Attached cells have to be wiped off a flat polystyrene floor in strips at least 18 mm wide, without scratching it, and this is the part that touches the floor. It hangs on the handle's upright post, 3 mm across, which has a rounded lower end and four round pins at 90°, each 2.6 mm across and 6.2 mm from tip to tip; from the pins' axis, the floor is 6.8 mm down, and the handle's stem leaves the post 3 mm up. It must go on without glue in either of two positions 90° apart, tilt 20° each way under less than 1 N yet not flop in the air, and bear 3 N of press, 2 N of drag and a 5 N pull at one corner, in culture medium at 4 to 37 °C after gamma sterilising, at 1,000,000 pieces a year.

It must stretch over the pins, then hold on them, and wipe without scratching. A TPE of 90 Shore A suits all three and can be injection moulded; the hold at a corner and the wiping are to be tested.

- **Eyes:** 2.8 mm, so they turn freely on 2.6 mm pins. The cheeks are 1.3 mm thick; 5 N square to the pins bears on them at 5 / (2 × 1.3 × 2.6) = 0.7 MPa.
- **Pocket:** 2.8 mm wide, so the cheeks press about 0.1 mm each on the post and the blade keeps its angle. It is 6.8 mm long and 5.6 mm deep, which lets the idle pins swing 30.5° before they meet its floor. A bevelled mouth guides the head in.
- **Lip:** 20 mm wide and 3 mm high, thinning from 1.5 to 0.6 mm, so that it bends and trails.
- **Body:** 5.4 mm thick around the pocket, crowned down to 2.5 mm at the ends.
- **Mould:** parted 4 mm above the edge, which keeps the seam off the lip. Two side pins form the eyes.

CAD program (CadQuery, mm):

```python
"""Blade. Origin at the middle of the scraping edge, z up; the pins' axis lies PIVOT_Z above it."""

import math

import cadquery as cq

EDGE_R = 0.4  # on the body's edges, round the pocket's floor and at the lip's root
POST_D = 3
PIN_D = 2.6
PIN_SPAN = 6.2
BLADE_W, BLADE_H, BLADE_T = 20, 9.8, 5.4
SHOULDER_H, TOP_W, CORNER_R = 4.8, 7.6, 1
CROWN_R = 35  # how the faces thin from the middle to the ends
PARTING_Z, BLADE_DRAFT = 4, 0.5  # the mould parts round the body, clear of the lip
LIP_H, LIP_NOTCH = 3, 0.4
LIP_ROOT, LIP_EDGE = 1.5, 0.6
PIVOT_Z = 6.8
EYE_D = PIN_D + 0.2  # a short, straight bore that runs free on its pin, so that the floor levels the lip
POCKET_W = POST_D - 0.2  # the cheeks spring lightly against the post, so that the blade keeps its angle
POCKET_L, POCKET_DEPTH, POCKET_R = PIN_SPAN + 0.6, 5.6, 0.6  # room for the idle pins to swing
LEAD_IN, LEAD_ANGLE = 0.3, 30  # opens the mouth and leaves each cheek a blunt rim


def pocket():
    """The room for the pivot in the blade, with round corners and a lead-in along both cheeks."""
    top = cq.Workplane("XY", origin=(0, 0, BLADE_H))
    room = (
        top.placeSketch(cq.Sketch().rect(POCKET_L, POCKET_W).vertices().fillet(POCKET_R))
        .extrude(-POCKET_DEPTH, taper=BLADE_DRAFT)
        .faces("<Z").edges().fillet(EDGE_R)
    )
    mouth = cq.Sketch().rect(POCKET_L - LEAD_IN, POCKET_W + 2 * LEAD_IN).vertices().fillet(4 * LEAD_IN)
    lead_in = (
        cq.Workplane("XY", origin=(0, 0, BLADE_H))
        .placeSketch(mouth)
        .extrude(-3 * LEAD_IN, taper=LEAD_ANGLE)
    )
    return room.union(lead_in)


# Outline
half = [(BLADE_W / 2, 0), (BLADE_W / 2, SHOULDER_H), (TOP_W / 2, BLADE_H)]
blade = (
    cq.Workplane("XZ", origin=(0, BLADE_T, 0))
    .polyline(half + [(-x, z) for x, z in half[::-1]]).close()
    .extrude(2 * BLADE_T)
    .edges("|Y").filter(lambda e: e.Center().z > LIP_H).fillet(CORNER_R)
)

# Both faces are crowned from end to end, drafted from the parting, and have soft edges
crown_end_r = CROWN_R - BLADE_H * math.tan(math.radians(BLADE_DRAFT))
for side in (1, -1):
    crown = (
        cq.Workplane("XZ", origin=(0, side * (CROWN_R - BLADE_T / 2), PARTING_Z))
        .polyline([(0, -BLADE_H), (crown_end_r, -BLADE_H), (CROWN_R, 0), (crown_end_r, BLADE_H), (0, BLADE_H)])
        .close()
        .revolve(360, (0, 0, 0), (0, 1, 0))
    )
    blade = blade.intersect(crown)
blade = (
    blade.faces("%CONE").edges()
    .filter(lambda e: e.Center().z > SHOULDER_H or abs(e.Center().x) > TOP_W)
    .fillet(EDGE_R)
)

# Lip: a wedge that steps in from faces and ends, and thins to the scraping edge
step = (
    cq.Workplane("YZ", origin=(-BLADE_W, 0, 0))
    .polyline([(LIP_EDGE / 2, 0), (BLADE_T, 0), (BLADE_T, LIP_H + EDGE_R), (LIP_ROOT / 2, LIP_H)]).close()
    .extrude(2 * BLADE_W)
    .edges(cq.selectors.NearestToPointSelector((0, LIP_ROOT / 2, LIP_H))).fillet(EDGE_R)
)
blade = blade.cut(step).cut(step.mirror("XZ"))
notch = (
    cq.Workplane("XZ", origin=(0, BLADE_T, 0))
    .polyline([(BLADE_W / 2 + LIP_NOTCH, -LIP_H), (BLADE_W / 2 + LIP_NOTCH, LIP_H + 2 * LIP_NOTCH),
               (BLADE_W / 2 - LIP_NOTCH, LIP_H)]).close()
    .extrude(2 * BLADE_T)
)
blade = blade.cut(notch).cut(notch.mirror("YZ"))

# Pocket for the pivot, and an eye in each cheek
eye = cq.Workplane("XZ", origin=(0, BLADE_T, PIVOT_Z)).circle(EYE_D / 2).extrude(2 * BLADE_T)
blade = blade.cut(pocket()).cut(eye)

result = blade
```
